A tool lift for a vineyard robot is a box that is pushed in sideways between two posts and bolted there; its mounting side is wanted, 120 a year. In mm, y is forward from the lift's middle and z up from the ground. The posts have M16 threads at y ±400, z 1,050, 1,140 and 1,440, and a shoulder screw each at z 1,500, with a 16 mm shoulder and a 24 mm head, to hang the heavy lift on first. Four 30 mm pins cross the box at (−310, 1,060), (−310, 1,340), (−310, 1,510) and (350, 1,440), each kept by a flag with an M6 screw 55 mm away. The last takes a cylinder's 25 kN, 68% of it on this side. Two 6 mm cross-plates meet it at y ±375. Two 10 mm leads enter at (318, 1,525). A strip for the hood is welded on the top edge, at z 1,590, and a type plate takes four M3 screws at y −265 and −209, z 1,202 and 1,273. Walls stand at y ±420.

This side carries the whole lift, so it is one 6 mm S355 plate, laser-cut, 836 mm wide to fit between the walls with 2 mm at each end. The cylinder's pin presses on it with 17 kN / (30 × 6) = 94 MPa.

At each post a keyhole goes over the shoulder screw: 25.5 mm wide for the head, then 17 mm for the shoulder, 22 mm higher. The lift is raised, pushed on and lowered. Its six 17.5 mm bolt holes are then at the right height. But the lift's weight, about 160 kg, lies some 110 mm behind this plate, so on the two screws alone its foot would swing out from the posts. To hold it in at the lowest holes, 450 mm below the screws, takes 160 × 9.81 × 110 / 450 = 380 N. The hoist or truck that raised it must therefore keep it upright until the two lowest bolts are in.

Five slots take tabs of the cross-plates, which sets them in place for welding and lets them be welded from outside. Holes for the pins' M6 flag screws are tapped straight into the plate. A 30 mm hole takes the leads in a grommet. Larger windows open the middle; the upper one has tapped holes for a cover.

The part in CadQuery (millimetres):

```python
"""Lift face, drawn flat: x and y here are the lift's y (forward) and z (up from the ground), and z = 0 is the middle of the plate's thickness."""

import cadquery as cq

CLEAR = {3: 3.4, 4: 4.5, 5: 5.5, 6: 6.6, 8: 9, 10: 11, 12: 13.5, 16: 17.5}  # clearance holes, ISO 273 medium


def grid(us, vs):
    return [(u, v) for u in us for v in vs]


def pairs(points):
    return [(side * u, v) for side in (1, -1) for u, v in points]


HOOD_Z = 1590
LIFT_T = 6
LIFT_HALF = 418
LIFT_LOW = 1000
LIFT_BOLT_Y = 400
LIFT_BOLTS = (1050, 1140, 1440)
HANGER_Z, HANGER, KEYHOLE_DROP = 1500, (16, 30, 24, 10), 22  # the lift hangs on two shoulder screws while it is bolted: shoulder, its length, head, its height
PIVOT_Y = -310
PIVOT_Z = (1060, 1340)
PIN_HOLE = 30.3
RETAINER_L = 55
RAM_BASE = (350, 1440)
LIFT_LEAD = (318, 1525)
GROMMET_D = 30
LIFT_PINS = [(PIVOT_Y, z) for z in PIVOT_Z] + [RAM_BASE]
TIE_Y = 375
FRONT_TABS = (1085, 1230)
REAR_TABS = (1180, 1335, 1500)
TIE_TAB = 60
CROSS_PIN = (PIVOT_Y, 1510)
LONG_PINS = LIFT_PINS + [CROSS_PIN]
LIFT_COVER_SCREWS = [(-285, 1568), (195, 1568)]
TYPE_SCREWS = grid((-265, -209), (1202, 1273))


def both_ways(half):
    """An outline that is symmetric about its second axis, from its right half."""
    return half + [(-p[0], *p[1:]) for p in reversed(half) if p[0]]


def outline(corners):
    """A closed wire from corners (u, v) or (u, v, radius)."""
    face = cq.Face.makeFromWires(cq.Wire.makePolygon([cq.Vector(*c[:2]) for c in corners], close=True))
    for corner in corners:
        if len(corner) > 2:
            point = cq.Vector(*corner[:2])
            nearest = min(face.Vertices(), key=lambda vertex: (vertex.Center() - point).Length)
            face = face.fillet2D(corner[2], [nearest])
    return face.outerWire()


def window(u0, u1, v0, v1, radius):
    return [(u0, v0, radius), (u1, v0, radius), (u1, v1, radius), (u0, v1, radius)]


def retainer_screws():
    """Where the long pins' retainers are screwed on."""
    return [(y, z + RETAINER_L) for y, z in LIFT_PINS] + [(CROSS_PIN[0], CROSS_PIN[1] - RETAINER_L)]


edge = [(150, 1075, 60), (230, LIFT_LOW, 30), (LIFT_HALF, LIFT_LOW, 15), (LIFT_HALF, 1560, 25), (380, HOOD_Z)]
lower = [(-205, 1110, 10), (-10, 1130, 10), (-10, 1190, 10), (-90, 1225, 15), (-205, 1175, 10)]
upper = [(-275, 1555, 10), (-134, 1434, 10), (6, 1434, 10), (183, 1555, 10)]
neck, head, half = HANGER[0] + 1, HANGER[2] + 1.5, LIFT_T / 2 + 0.3
holes = [
    (PIN_HOLE, LONG_PINS),
    (6, retainer_screws() + LIFT_COVER_SCREWS),
    (3, TYPE_SCREWS),
    (CLEAR[16], pairs(grid([LIFT_BOLT_Y], LIFT_BOLTS))),
    (GROMMET_D, [LIFT_LEAD]),
    (neck, pairs([(LIFT_BOLT_Y, HANGER_Z)])),
    (head, pairs([(LIFT_BOLT_Y, HANGER_Z - KEYHOLE_DROP)])),
]
keyholes = pairs([(LIFT_BOLT_Y, HANGER_Z - KEYHOLE_DROP / 2)])
slots = [
    window(y - half, y + half, z - TIE_TAB / 2 - 1, z + TIE_TAB / 2 + 1, 0.5)
    for y, z in grid([TIE_Y], FRONT_TABS) + grid([-TIE_Y], REAR_TABS)
]
windows = [
    window(-190, 40, 1290, 1375, 38),
    lower,
    upper,
    window(381, 395, 1532, 1566, 4),
    window(-395, -381, 1532, 1566, 4),
    *slots,
]

profile = cq.Sketch().face(outline(both_ways(edge)))
for cut in windows:
    profile = profile.face(outline(cut), mode="s")
profile = profile.push(keyholes).rect(neck, KEYHOLE_DROP, mode="s").reset()
for diameter, points in holes:
    profile = profile.push(points).circle(diameter / 2, mode="s").reset()

result = cq.Workplane("XY", origin=(0, 0, -LIFT_T / 2)).placeSketch(profile.clean()).extrude(LIFT_T)
```
